- Open-backed case of a small laser box for tyre workshops; 20,000 a year.
- Datum: centre of the rear rim; x along, y up, z forward; mm.
- Rear cover: 60 × 36, corners R3.5; lip 56.1 × 32.1, 1.5 high. Its screw wells end at z 10.2, at (−24.1, −12.1) and (24.1, 9.6); 2.2 mm tapping screws reach 8 farther.
- Front: ABS laser holder, Ø11.6 spigot, Ø14 flange, at (0, 6.2).
- Top, at z 11.5: M12 button at x −15.5, pressed with 30 N; 3 mm LED, Ø3.8 flange, at x 15.5.
- Level circuit board 53.5 × 15 × 1.2, centre (0.8, −2.4, 12.6). It enters from behind, then moves 1.2 toward +x. USB-C socket on top, 8.94 × 3.2, mouth at x 28.75; plug grip 12.35 × 6.5.
- Pouch cell, 38 along x, 10 high, 20 deep, centre (0.6, −9.5, 9.6), on foam. Its tail overhangs at +x, above y −12.
- Mounting washers come up to x ±30.

The case needs openings on three sides and many seats inside, 20,000 times a year, so it is injection moulded. ABS lets the laser holder be solvent-glued on.

- Walls are 1.8 mm, drafted 1.5° inside and out, so they stay even. One slide forms both top holes, the other the port.
- Guides on the end walls leave 1.4 mm for the 1.2 mm board. The upper guide at the port end is only 2.4 mm long, because a full one would block the socket.
- The port's recess, 12.6 × 6.8 mm, takes the plug's grip. Its rim ends at x 30, clear of the washer.
- Two fences leave the pouch 0.5 mm at each end. They stop at y −12.5, under its tail.
- Bosses 10 mm long meet the cover's wells, and ribs tie each to two walls. The 1.8 mm pilots let the screws form their own thread.
- Two ribs under the top wall stop the LED's flange, so its tip stands about 0.6 mm proud.

CAD program (build123d, mm):

```python
"""Body."""

from math import radians, tan
from build123d import *

LENGTH, HEIGHT, DEPTH = 60, 36, 25
CORNER_R, EDGE_R, DRAFT = 3.5, 2.8, 1.5
PLATE_T = 3
WALL = 1.8
RIB = 1.2
RIB_DRAFT = 0.5
LIP_H = 1.5
SCREW_D = 2.2
SCREW_INSET, SCREW_OFFSET = 5.9, 2.5  # one screw is offset, so that the plate screws on one way only
BOSS_D, BOSS_H, PILOT_D = 4.6, 10, 1.8
BODY_D = DEPTH - PLATE_T
ROOM_D = BODY_D - WALL
WELL_H = ROOM_D - BOSS_H
SCREWS = [(SCREW_INSET - LENGTH / 2, SCREW_INSET - HEIGHT / 2), (LENGTH / 2 - SCREW_INSET, HEIGHT / 2 - SCREW_INSET - SCREW_OFFSET)]
FITTING_X, FITTING_Z = 15.5, 11.5  # button and indicator lie to either side of the middle
BUTTON_THREAD = 12
HOLE_PLAY = 0.2
LED_D, LED_HOLE = 3, 3.1
LED_RIB_H, LED_RIB_PITCH = 1.8, 3.6
PORT_L, PORT_W, PORT_R, PORT_RIM, PORT_DEPTH = 12.6, 6.8, 2.5, 1, 1.1
SOCKET_W = 8.94
SOCKET_H = 3.2
SOCKET_R = 1.2
LASER_Y = 6.2
SHANK_D = 11.6
GLUE_PLAY = 0.2
CELL_L = 42
CELL_TAPE = 4
CELL_X = 2.6
CELL_PLAY, FENCE_H = 0.5, 3.7
BOARD_W = 15
BOARD_T = 1.2
BOARD_Y = -2.4
GUIDE_L, GUIDE_PLAY, CLAW_H = 4, 0.2, 2.4
BOARD_Z = ROOM_D - (GUIDE_PLAY + BOARD_W) / 2
POUCH_L, POUCH_X = CELL_L - CELL_TAPE, CELL_X - CELL_TAPE / 2
RIB_SLOPE = tan(radians(RIB_DRAFT))
BUTTON_HOLE_AT, LED_SEAT = (Location((x, HEIGHT / 2, FITTING_Z), (-90, 0, 0)) for x in (-FITTING_X, FITTING_X))
PORT_SEAT = Location((LENGTH / 2, BOARD_Y + (BOARD_T + SOCKET_H) / 2, BOARD_Z), (0, 90, 0))
WALL_HOLES = [(BUTTON_HOLE_AT, BUTTON_THREAD + HOLE_PLAY), (LED_SEAT, LED_HOLE)]
HOLE_DEPTH = WALL + LED_RIB_H + 0.5
UP = (Align.CENTER, Align.CENTER, Align.MIN)


def port_opening():
    with BuildSketch(Plane(PORT_SEAT)) as opening:
        RectangleRounded(SOCKET_W + 2 * HOLE_PLAY, SOCKET_H + 2 * HOLE_PLAY, SOCKET_R + HOLE_PLAY)
    return opening.sketch


with BuildPart() as room:
    with BuildSketch():
        RectangleRounded(LENGTH - 2 * WALL, HEIGHT - 2 * WALL, CORNER_R - WALL)
    extrude(amount=ROOM_D, taper=DRAFT)
    fillet(room.faces().sort_by(Axis.Z)[-1].edges(), EDGE_R - WALL)
inner_front = Plane.XY.offset(ROOM_D)
rib_x, rib_y = LENGTH / 2 - WALL + 0.3, HEIGHT / 2 - WALL + 0.3  # where ribs end in the walls
guide_x, guide_y = rib_x - GUIDE_L / 2, (BOARD_T + GUIDE_PLAY + RIB) / 2
with BuildPart() as body:
    with BuildSketch():
        RectangleRounded(LENGTH, HEIGHT, CORNER_R)
    extrude(amount=BODY_D, taper=DRAFT)
    fillet(body.faces().sort_by(Axis.Z)[-1].edges(), EDGE_R)
    add(room.part, mode=Mode.SUBTRACT)
    with BuildSketch(inner_front):  # screw bosses, each tied to two walls
        for (x, y), turn in zip(SCREWS, (180, 0)):
            with Locations(Location((x, y), turn)):
                Circle(BOSS_D / 2)
                Rectangle(rib_x - abs(x), RIB, align=(Align.MIN, Align.CENTER))
                Rectangle(RIB, rib_y - abs(y), align=(Align.CENTER, Align.MIN))
    extrude(amount=-BOSS_H, taper=RIB_DRAFT)
    with Locations(*[(x, y, WELL_H) for x, y in SCREWS]):
        Cone(PILOT_D / 2, PILOT_D / 2 - BOSS_H * RIB_SLOPE, BOSS_H, align=UP, mode=Mode.SUBTRACT)
        Cone(SCREW_D / 2, PILOT_D / 2, 0.5, align=UP, mode=Mode.SUBTRACT)
    with BuildSketch(inner_front):  # guides for the control board and a fence at each end of the pouch
        with Locations((-guide_x, BOARD_Y + guide_y), (-guide_x, BOARD_Y - guide_y), (guide_x, BOARD_Y - guide_y)):
            Rectangle(GUIDE_L, RIB)
        with Locations((POUCH_X, FENCE_H + WALL - HEIGHT / 2)):
            with GridLocations(POUCH_L + 2 * CELL_PLAY + RIB, 0, 2, 1):
                Rectangle(RIB, FENCE_H + 0.3, align=(Align.CENTER, Align.MAX))
    extrude(amount=LIP_H + 2 - ROOM_D, taper=RIB_DRAFT)
    with BuildSketch(inner_front):  # the fourth guide stops short of the socket
        with Locations((guide_x, BOARD_Y + guide_y)):
            Rectangle(GUIDE_L, RIB)
    extrude(amount=-CLAW_H, taper=RIB_DRAFT)
    with BuildSketch(inner_front):  # two ribs that set the indicator's height
        with Locations((FITTING_X, rib_y)):
            with GridLocations(LED_RIB_PITCH, 0, 2, 1):
                Rectangle(RIB, LED_RIB_H + 0.6, align=(Align.CENTER, Align.MAX))
    extrude(amount=FITTING_Z - LED_D - ROOM_D, taper=RIB_DRAFT)
    with Locations((0, LASER_Y, BODY_D)):
        Hole((SHANK_D + GLUE_PLAY) / 2, WALL)
    for seat, d in WALL_HOLES:
        with Locations(seat):
            Hole(d / 2, HOLE_DEPTH)
    with BuildSketch(Plane(PORT_SEAT)):  # charging port: rim, recess and opening
        RectangleRounded(PORT_L + 2 * PORT_RIM, PORT_W + 2 * PORT_RIM, PORT_R + PORT_RIM)
    extrude(amount=-PORT_DEPTH)
    with BuildSketch(Plane(PORT_SEAT)):
        RectangleRounded(PORT_L, PORT_W, PORT_R)
    extrude(amount=-PORT_DEPTH, mode=Mode.SUBTRACT)
    extrude(port_opening(), amount=-HOLE_DEPTH, mode=Mode.SUBTRACT)

result = body.part
```
